- One stands at each end of the top hatch of a foam model aeroplane and backs up the hatch screw; 12,000 needed yearly.
- Datum: centreline and ground line (Z 0).
- The hatch rests on a foam ledge at Z 137; nothing may stand above that.
- Foam at each side comes in to ±32 and can be grooved for this piece.
- Nut plate: 3 thick, from Z 129 to 132, with a central tab 12 wide that enters this piece.
- Below the front one a battery slides past, 47 wide with its strap and reaching Z 99. Cables need the space above the battery, up to about Z 120.
- Load: if the loaded aeroplane is lifted by its hatch, the front screw pulls up with 16 N, as the balance point is nearer to it, and the rear one with 8 N.

The screw's pull has to get round an opening and into the foam on both sides, which makes this piece an arch. It is laser-cut from 3 mm plywood.

The arch is 72 mm wide, so each leg sits 4 mm deep in the foam. The legs are 7 mm wide and end at Z 108, which leaves 9 mm over the strapped battery. The opening between them is 58 mm wide and rises to Z 123 for the cables, with 8 mm corner radii.

That leaves a 14 mm crossbar up to the ledge. Its slot takes the nut plate's tab, with 4.9 mm of wood above and 5.9 mm below. With the front screw's 16 N in the middle of 58 mm the moment is 232 N·mm. Even if the two strips bend separately, the stress is about 8.5 MPa, low for plywood. The top corners are rounded to 6 mm.

CAD program (CadQuery, mm):

```python
"""Hatch former, drawn flat: Y is the height above the ground line (the brief's Z), and Z runs through the plywood from its middle."""

import cadquery as cq

PLY = 3
TAB_PLAY = 0.2
FRAME_TAB = 12
LEDGE_Z = 137
ARCH_HALF = 36
ARCH_FOOT = 108
NUT_PLATE_Z = 132


def arch_outline():
    return (
        cq.Workplane("XY", origin=(0, ARCH_FOOT, 0))
        .box(2 * ARCH_HALF, LEDGE_Z - ARCH_FOOT, PLY, centered=(True, False, True))
        .edges("|Z and >Y")
        .fillet(6)
    )


opening = (
    cq.Workplane("XY", origin=(0, ARCH_FOOT, 0))
    .box(2 * ARCH_HALF - 14, 30, PLY)
    .edges("|Z")
    .fillet(8)
)
slot = cq.Workplane("XY", origin=(0, NUT_PLATE_Z - PLY / 2, 0)).box(
    FRAME_TAB + TAB_PLAY, PLY + TAB_PLAY, PLY
)

arch = arch_outline().cut(opening).cut(slot)

result = arch
```
